Under a drone's hub hangs a tray with two jobs: it carries the flight packs, and the camera gimbal hangs from it. Datum is the hub's centre, with x to the side and y to the rear.

- Four posts from the hub end on the tray's top, with M3 threads, at (±40, -33) and (±50, 58).
- Two packs of 43 x 137 x 37 mm, 480 g each, lie side by side on a 3 mm pad. Together they cover x = ±43 and y = -26.5 to 110.5. They slide in from the rear.
- Two 16 mm straps go round packs and tray, at y = 0 and y = 88.
- Four gimbal posts hang below at (±21, ±23), threaded M3.

In a 3 g landing the packs press with 28 N and the gimbal pulls with 48 N. Weight matters. 50 a year.

Everything stands on this part or hangs straight from it, so a flat plate will do: 2 mm 6061, laser-cut.

Where the straps pass, the tray is 86 mm wide, the same as the two packs. The straps then pull straight down the packs' sides instead of bridging a step. The rear posts must stand outside the packs, so the plate widens to 55 mm each side there and narrows again before the second strap. The front posts stand ahead of the packs, where it is about 45 mm to each side.

Six windows, 26 mm wide, take out weight. They leave an 8 mm web down the middle and 13 mm along each edge, and they keep clear of the gimbal's four holes, whose load runs through solid plate to the posts.

All eight fixing holes are 3.2 mm. The plate is tumbled, because packs and straps rub on its edges, and anodised black.

CAD program (CadQuery, mm):

```python
"""Battery tray. Hangs from two posts at its front corners and two where its sides widen; the gimbal hangs between them."""

import cadquery as cq

M3_CLEAR = 3.2
PLATE = 2
TRAY_POSTS = [(side * x, y) for side in (-1, 1) for x, y in ((40, -33), (50, 58))]
DAMPERS = [(x * 21, y * 23) for y in (-1, 1) for x in (-1, 1)]


def both_sides(half):
    """An outline from its right half."""
    return half + [(-x, y) for x, y in reversed(half)]


tray = (
    cq.Workplane("XY")
    .polyline(both_sides([(45.5, -38.5), (43, -12), (43, 44), (55, 51.5), (55, 64), (43, 70), (43, 108)]))
    .close()
    .extrude(PLATE)
    .edges("|Z")
    .fillet(5)
)

for y, length in ((0, 20), (58, 26), (89, 24)):
    windows = (
        cq.Workplane("XY")
        .pushPoints([(-17, y), (17, y)])
        .rect(26, length)
        .extrude(PLATE)
        .edges("|Z")
        .fillet(4)
    )
    tray = tray.cut(windows)

result = (
    tray.faces(">Z")
    .workplane(origin=(0, 0, PLATE))
    .pushPoints(TRAY_POSTS + DAMPERS)
    .hole(M3_CLEAR)
)
```
